Bottom of the water tanks in a floor robot's rear drawer; 60,000 a year.
- Datum: the drawer body's flat underside (z 0, down negative) and the robot's centre; x forward, mm.
- Drawer body: ABS, 2 mm walls round two tanks, both open downward, beyond y ±61. A dust chamber lies between them; under it an air tunnel from tank to tank, x -129 to -117, is open downward too. Outline: front at x -60 within y ±77 and at x -70 beyond, sides at y ±126.6, rear on a 160 mm radius round the robot's centre. Permanent watertight joint.
- Water must pass between the tanks, behind x -108.
- Two 5 mm check valves at (-90, ±85) drip onto a mop.
- The mop plate's rim meets this part at z -5. Its snap arms hold at (-108, ±40) and (-138, 0), on faces at z -3.4.
- Rails carry the drawer beyond y ±121, at z -1.7.
- A latch above needs a stop at z 10.5, y within ±16, at the rear rim, and a seat for its spring, 4.4 mm inside, at (-152, 0).
- Holds 0.3 litres, under slight air pressure.

One moulding closes both tanks, joins them and carries the mop. It is ABS like the drawer body, so the two can be welded ultrasonically. A closed ridge 0.35 mm high melts to make the seal, with shallow traps beside it for the flash, and small tongues locate the parts first.

The flange is 1.6 mm thick and slides on the rails. From it a sump drops to z -5, with a 2 mm floor and a 3 mm deep channel under the rear of the dust chamber, so water from either tank reaches both valves. Further forward the flange is cut out, because the chamber has its own floor.

Three ledges, about 14 mm wide and 1.6 mm thick, take the mop's snap arms. At the rear a curved wall rises to z 10.5 to stop the latch and close its shaft, and a 3.8 mm peg centres the spring. A two-plate mould parts in the flange.

CAD program (FreeCAD, mm):

```python
"""Tank base. Here z is counted from the floor: the drawer body's underside, z 0 in the brief, lies at 22.5."""

import math
import FreeCAD as App
import Part
from FreeCAD import Vector

FAR = 200
DRAFT = 0.6
WALL, THIN = 2, 1.6
RIDGE_H, RIDGE_W, TRAP = 0.35, 0.6, 0.2  # energy director of an ultrasonic weld, and the depth of its flash traps
BODY_R = 160
BAY_X = -58
BAY_STEP_X = -68
BAY_Y = 127
SEAL_GAP = 2
BIN_X = BAY_X - SEAL_GAP
BIN_Z0 = 22.5
DUST_Y = 61
SUMP_Z = 17.5
SUMP_Y = 120
SUMP_X = -108
FLANGE_Z, NOTCH_X, NOTCH_Y = BIN_Z0 - THIN, -138, 31
HINGE_Y = 77
LATCH_Y = 16
LATCH_Z0 = 37
LATCH_TRAVEL = 4
LATCH_SPRING_X = -152
VALVES = [(-90, -85), (-90, 85)]
VALVE_D = 5
MOP_CLIPS = [(SUMP_X, -40, 1), (SUMP_X, 40, 1), (NOTCH_X, 0, -1)]  # edge, y, the way it faces
CLIP_W, CLIP_LEDGE, CLIP_Z = 12, 2, SUMP_Z + THIN


def disc(r, z0, z1, taper=DRAFT, at=(0, 0)):
    """A round solid from z0, where its radius is r, to z1; a negative taper widens it."""
    end = r - abs(z1 - z0) * math.tan(math.radians(taper))
    base = Vector(at[0], at[1], min(z0, z1))
    if not taper:
        return Part.makeCylinder(r, abs(z1 - z0), base)
    low, high = (r, end) if z1 > z0 else (end, r)
    return Part.makeCone(low, high, abs(z1 - z0), base)


def box(x0, x1, y0, y1, z0, z1):
    return Part.makeBox(x1 - x0, y1 - y0, z1 - z0, Vector(x0, y0, z0))


def rect(x0, x1, y0, y1):
    """A rectangular outline, as a function of its inset."""
    return lambda inset: [(x0 + inset, y0 + inset), (x1 - inset, y0 + inset), (x1 - inset, y1 - inset), (x0 + inset, y1 - inset)]


def mirrored(shape):
    return shape.fuse(shape.mirror(Vector(0, 0, 0), Vector(0, 1, 0)))


def rise(outline, z0, z1, inset=0.0, taper=DRAFT):
    """Extrudes an outline, kept within the round body, from z0 to z1; it narrows by the draft on the way."""
    end = inset + abs(z1 - z0) * math.tan(math.radians(taper))
    first = [Vector(x, y, z0) for x, y in outline(inset)]
    last = [Vector(x, y, z1) for x, y in outline(end)]
    faces = [Part.Face(Part.makePolygon(ring + ring[:1])) for ring in (first, last)]
    for a, b, c, d in zip(first, first[1:] + first[:1], last[1:] + last[:1], last):
        faces.append(Part.Face(Part.makePolygon([a, b, c, d, a])))
    return Part.Solid(Part.Shell(faces)).common(disc(BODY_R - inset, z0, z1, taper))


def energy_director(part, seam, z, way):
    """A ridge along the middle of a seam, between two flash traps that its melt fills. seam(w, z0, z1, taper) is a band of width w."""
    traps = seam(2 * RIDGE_W, z, z - way * TRAP, 0).cut(seam(RIDGE_W, z, z - way * TRAP, 0))
    return part.cut(traps).fuse(seam(RIDGE_W, z, z + way * RIDGE_H, 35))


def bin_outline(inset=0.0):
    half = [(BIN_X - inset, HINGE_Y - inset), (BAY_STEP_X - SEAL_GAP - inset, HINGE_Y - inset), (BAY_STEP_X - SEAL_GAP - inset, BAY_Y - 0.4 - inset), (-FAR, BAY_Y - 0.4 - inset)]
    return half + [(x, -y) for x, y in half[::-1]]


def water_zone(inset=0.0, y_max=BAY_Y - 0.4):
    """Both tanks and the sump."""
    step_x = BAY_STEP_X - SEAL_GAP - inset
    half = [
        (SUMP_X - inset, DUST_Y + inset),
        (BIN_X - inset, DUST_Y + inset),
        (BIN_X - inset, HINGE_Y - inset),
        (step_x, HINGE_Y - inset),
        (step_x, y_max - inset),
        (-FAR, y_max - inset),
        (-FAR, NOTCH_Y + inset),
        (NOTCH_X + inset, NOTCH_Y + inset),
    ]
    return half + [(x, -y) for x, y in half[::-1]]


def sump(inset=0.0):
    """The channel that joins the two tanks under the dust chamber."""
    return water_zone(inset, SUMP_Y)


def clip_ledges(z0, z1, grow=0.0, root=0.0):
    """The ledges of the mop's clips; root is how far they reach back into the edge."""
    ledges = []
    for x, y, way in MOP_CLIPS:
        x0, x1 = sorted((x - way * root, x + way * (CLIP_LEDGE + grow)))
        w = CLIP_W / 2 + 1 + grow
        ledges.append(box(x0, x1, y - w, y + w, z0, z1))
    return ledges


def weld_seam(w, z0, z1, taper):
    outer = rise(water_zone, z0, z1, (WALL - w) / 2, taper)
    return outer.cut(rise(water_zone, z0, z1, (WALL + w) / 2, -taper))


welded = True  # the part after welding; for the mould set False, which adds the ridge and its flash traps

flange = rise(bin_outline, FLANGE_Z, BIN_Z0, taper=0)
flange = flange.cut(box(SUMP_X, 0, -DUST_Y, DUST_Y, FLANGE_Z - 1, BIN_Z0 + 1))
for window in clip_ledges(FLANGE_Z - 1, BIN_Z0 + 1, 3):
    flange = flange.cut(window)

channel = rise(sump, FLANGE_Z, SUMP_Z)

rim = rise(rect(-FAR, -90, SUMP_Y - 1, BAY_Y - 0.4), FLANGE_Z, SUMP_Z)
rim = rim.cut(disc(BODY_R - WALL, FLANGE_Z, SUMP_Z, -DRAFT))

# tongues that locate it for welding
gap = WALL + 0.1
tongue = box(-FAR, BAY_STEP_X - SEAL_GAP - gap, SUMP_Y - 1, BAY_Y - 0.4 - gap, BIN_Z0, BIN_Z0 + 1.2)
tongue = tongue.common(disc(BODY_R - gap, BIN_Z0, BIN_Z0 + 1.2, 0))

p = flange.fuse(channel).removeSplitter()
p = p.fuse(mirrored(rim)).removeSplitter()
for ledge in clip_ledges(SUMP_Z, CLIP_Z, 0.1, 0.1):
    p = p.fuse(ledge)
p = p.fuse(mirrored(tongue)).removeSplitter()
p = p.cut(rise(sump, BIN_Z0, SUMP_Z + WALL, WALL))

# closes the latch's shaft and stops the latch
stop = rise(rect(-FAR, 0, -LATCH_Y - 0.4, LATCH_Y + 0.4), BIN_Z0, LATCH_Z0 - LATCH_TRAVEL)
stop = stop.cut(disc(BODY_R - WALL, BIN_Z0, LATCH_Z0 - LATCH_TRAVEL, -DRAFT))
p = p.fuse(stop)
p = p.fuse(disc(3.8 / 2, BIN_Z0, LATCH_Z0 - LATCH_TRAVEL - 1, at=(LATCH_SPRING_X, 0)))

for valve in VALVES:
    p = p.cut(disc(VALVE_D / 2, SUMP_Z - 1, BIN_Z0, 0, valve))

if not welded:  # one closed ridge round both tanks and the sump
    p = energy_director(p, weld_seam, BIN_Z0, 1)

result = p.removeSplitter()
Part.show(result)
```
